Between a robot's elbow drive and the drive that twists its forearm sits one small link, two in each robot and 200 a year. Take the elbow's centre as datum, with its axis along y and z up the arm: the elbow drive, 64 mm in diameter, ends in an output face at y −37.5 with an 18 mm pilot, six M3 on a 35 mm circle and a 3 mm dowel at z 17.5; the twist drive hangs below on the z axis, its rear face at z −50, with a 33.5 mm pilot, four M2.5 on 38.5 mm and two 2 mm dowels ±112.5 degrees from +y. The elbow peaks at 54 N m, a 2.4 mm cable must get from its bore to the lower drive's rear, and the covers' inner wall is at y −48.8 round the elbow drive and about −48 below it, with cover fixings at x ±15.5, y/z −40.5/−40 and −28/−45.

Two faces at right angles call for an L, so I mill it from aluminium angle, without a casting, in four set-ups: one for each leg and one for the threads in each side. The second leg is located on the first one's face and pilot, which keeps both pilots true to each other.

Both legs are 10 mm thick and 31 mm wide, with 22 mm radius ends round the drives. The upright leg ends at y −47.5, only 1.3 mm from the cover round the drive and about 0.5 at the leg's foot, so the six M3 heads are sunk 4 mm.

The cable comes out of the elbow's bore and drops through a 7 mm slot in the upright leg, within its thickness, then turns in above the lower leg. The slot lies on the leg's middle line, where bending is least: 54 N m on 31 × 10 mm less the slot, 1,580 mm³, is 34 MPa; twist in the lower leg gives 65. The lower leg's top is at z −40, which leaves 8 mm under the elbow drive for the cable's turn. Four M2.5 threads in the sides hold the covers.

CAD program (CadQuery, mm):

```python
"""Forearm yoke."""

import math
import cadquery as cq

PITCH = {2.5: 0.45}
CLEAR = {2.5: 2.9, 3: 3.4}
COUNTERBORE = {3: 6.2}
DOWEL_PLAY = 0.1
SLIDE = 0.02


class SIZE_11:
    d = 44
    rear_pcd = 38.5
    rear_m = 2.5
    rear_pilot = 33.5
    pin_d = 2


class SIZE_17:
    length = 75
    flange_d = 43
    out_pcd = 35
    out_m = 3
    out_n = 6
    out_pilot = 18
    cable = 4
    dowel = math.ceil(out_m * 0.7)


PIN_ANGLE = 112.5
A5_Z = -50
YOKE_T = 10
YOKE_W = 31
SUNK = 4
A4_Y = SIZE_17.length / 2


def lobe(work, reach, radius, half_width, flat):
    """One leg of a bracket: parallel from the corner as far as flat, then tangent to a round end about reach."""
    run = reach - flat
    t = math.atan2(half_width, run) - math.acos(-radius / math.hypot(run, half_width))
    x, y = reach + radius * math.cos(t), radius * math.sin(t)
    return (
        work.moveTo(0, -half_width)
        .lineTo(flat, -half_width)
        .lineTo(x, y)
        .threePointArc((reach + radius, 0), (x, -y))
        .lineTo(flat, half_width)
        .lineTo(0, half_width)
        .close()
        .extrude(YOKE_T)
        .edges()
        .filter(lambda e: abs(work.plane.toLocalCoords(e.Center()).x - flat) < 1e-4)
        .fillet(8)
    )


out = A4_Y + YOKE_T

# The upright leg, on the output flange of the size 17 drive
a4 = cq.Workplane("ZX", origin=(0, -out, 0))
keyhole = -A5_Z - YOKE_T - 0.5  # lets the cable pass the drive
upright = (
    lobe(cq.Workplane("ZX", origin=(0, -out, A5_Z)), -A5_Z, SIZE_17.flange_d / 2 + 0.5, YOKE_W / 2, 21)
    .cut(a4.circle(SIZE_17.out_pilot / 2).extrude(YOKE_T))
    .cut(
        a4.pushPoints([(-keyhole / 2, 0)])
        .slot2D(keyhole, math.ceil(1.5 * SIZE_17.cable + 1))
        .extrude(YOKE_T)
    )
    .cut(
        a4.pushPoints([(SIZE_17.out_pcd / 2, 0)])
        .circle((SIZE_17.dowel + DOWEL_PLAY) / 2)
        .extrude(YOKE_T)
    )
)
out_bolts = a4.polarArray(SIZE_17.out_pcd / 2, 180 / SIZE_17.out_n, 360, SIZE_17.out_n)
upright = upright.cut(out_bolts.circle(CLEAR[SIZE_17.out_m] / 2).extrude(YOKE_T))
upright = upright.cut(out_bolts.circle(COUNTERBORE[SIZE_17.out_m] / 2).extrude(SUNK))

# The level leg, on the rear face of the size 11 drive
a5 = cq.Workplane("YX", origin=(0, 0, A5_Z + YOKE_T))
level = (
    lobe(cq.Workplane("YX", origin=(0, -out, A5_Z + YOKE_T)), out, SIZE_11.d / 2, YOKE_W / 2, 25)
    .cut(a5.circle(SIZE_11.rear_pilot / 2).extrude(YOKE_T))
    .cut(
        a5.polarArray(SIZE_11.rear_pcd / 2, 45, 360, 4)
        .circle(CLEAR[SIZE_11.rear_m] / 2)
        .extrude(YOKE_T)
    )
    .cut(
        a5.polarArray(SIZE_11.rear_pcd / 2, -PIN_ANGLE, 2 * PIN_ANGLE, 2)
        .circle((SIZE_11.pin_d + SLIDE) / 2)
        .extrude(YOKE_T)
    )
)

part = upright.union(level)

# Blind threads for the elbow screws, in both sides
m, reach = 2.5, 5.5
elbow_screws = [(-A4_Y - 3, A5_Z + YOKE_T), (-28, A5_Z + YOKE_T / 2)]
for way in (1, -1):
    side = cq.Workplane("YZ", origin=(way * YOKE_W / 2, 0, 0)).pushPoints(elbow_screws)
    part = part.cut(side.circle(m / 2).extrude(-way * (reach + 2 * PITCH[m])))
    part = part.cut(side.circle((m - PITCH[m]) / 2).extrude(-way * (reach + 5 * PITCH[m])))

result = part
```
